On a helicopter's tail rotor, a non-turning ring pushes a spinning slider along the shaft to change blade pitch. Design that ring for 20 aircraft a year.

Two flanged ball bearings, 8 x 14 x 4 mm, sit back to back on the slider with their flanges outwards. The flanges are 15.6 mm across and leave 6.4 mm between them. The control crank grips a ball whose centre is 15 mm from the shaft axis, midway between the flanges. The ball is held by an M2.5 screw and seats 4 mm nearer the axis than its centre.

The tail servo can push the ball with 77 N either way along the shaft, over about 10 mm of travel. Any tilt or slack shows up as a wandering tail.

The push acts 15 mm off the axis, so the ring sees 77 x 0.015 = 1.2 N m of tilt as well as thrust. Using the whole 6.4 mm between the flanges gives both bearings their full seat, and lets the flanges take the thrust directly in either direction, with no circlips.

I mill it from 6061. The 13.99 mm bore is a light press for the bearings. The body is 19 mm across, which leaves a 2.5 mm wall and a face wider than the 15.6 mm flanges.

A lug tapers out to a flat 11 mm from the axis, where the ball seats. Its M2.5 hole runs through to the bore, so it has about 4 mm of thread. The screw must stop short of the bearings.

The model, in CadQuery:

```python
"""Slider ring. Lies between the flanges of its two bearings."""

from math import acos, atan2, cos, hypot, sin
import cadquery as cq

SLIDER_SEAT = 13.99
BALL_SEAT = 4
SLIDER_BALL = 15
SLIDER_RING_T = 6.4


def polar(r, angle):
    return r * cos(angle), r * sin(angle)


lug = SLIDER_BALL - BALL_SEAT
ring_r, corner_r = 9.5, 1
x, y = lug - corner_r, 2.5  # centre of the lug's rounded corner

# Direction from both centres to the ends of their common tangent
angle = atan2(y, x) + acos((ring_r - corner_r) / hypot(x, y))
ring_x, ring_y = polar(ring_r, angle)
start_x, start_y = polar(corner_r, angle)
mid_x, mid_y = polar(corner_r, angle / 2)

ring = (
    cq.Workplane("XY")
    .moveTo(ring_x, ring_y)
    .lineTo(x + start_x, y + start_y)
    .threePointArc((x + mid_x, y + mid_y), (lug, y))
    .lineTo(lug, -y)
    .threePointArc((x + mid_x, -y - mid_y), (x + start_x, -y - start_y))
    .lineTo(ring_x, -ring_y)
    .threePointArc((-ring_r, 0), (ring_x, ring_y))
    .close()
    .extrude(SLIDER_RING_T / 2, both=True)
)

# A bore for the bearing, with its lead-in
ring = (
    ring.faces(">Z")
    .workplane(origin=(0, 0, 0))
    .cskHole(SLIDER_SEAT, SLIDER_SEAT + 2 * 0.2, 90)
)
ring = ring.faces(">X").workplane(origin=(0, 0, 0)).hole(2.5, 5)

result = ring
```
